A bench instrument stands on a 2 mm steel deck with a steel rail, 20 mm deep, under each side. A full water bath rests on the deck and would make it sag. This part supports the deck between the rails.

- The rails' inner faces are 550 mm apart.
- It touches the deck's underside along a line 50 mm ahead of the bath's middle.
- The bath weighs 370 N when full. Assume that this part carries all of it, spread over its length, and keep the sag under 1 mm.
- The base's skirt ends 23 mm below the deck's underside, and nothing may hang lower.
- A water fitting limits the width to 60 mm.
- Spilled water and acid vapour reach it. The base is painted as one piece.
- 200 are needed a year.

This is a short beam, so I take stock square tube and saw it to 550 mm, to fit between the rails. A 20 x 20 mm section with a 1.5 mm wall is as deep as the rails and stays 3 mm inside the skirt.

With 370 N spread over 550 mm, the bending moment is 370 x 550 / 8 = 25,400 N mm. With its rounded corners the section modulus is about 580 mm³, which gives 44 MPa, low for S235. With free ends the sag would be 0.65 mm, and welded ends reduce it.

S235 welds readily to steel rails and deck, and the tube is powder coated with the base. It needs no holes or machining. The flat top gives the stitch welds a long line under the deck. Powder reaches neither the tube's bore nor the gaps between the stitches, and water and acid would rust the bare steel there. So weld each end to its rail all round before the deck covers it, and grind the top flush. After coating, run seam sealer along both sides of the tube and of the rails, where they meet the deck.

CAD program (CadQuery, mm):

```python
"""Cross tube, lying along X. The origin is in its middle, 10 mm below the deck's underside."""

import cadquery as cq

RAIL_X = 283
RAIL_W = 16
RAIL_H = 20
CROSS_WALL = 1.5

LENGTH = 2 * (RAIL_X - RAIL_W / 2)
BORE = RAIL_H - 2 * CROSS_WALL

bore = cq.Workplane("XY").box(LENGTH, BORE, BORE).edges("|X").fillet(CROSS_WALL)

result = (
    cq.Workplane("XY")
    .box(LENGTH, RAIL_H, RAIL_H)
    .edges("|X")
    .fillet(2 * CROSS_WALL)
    .cut(bore)
)
```
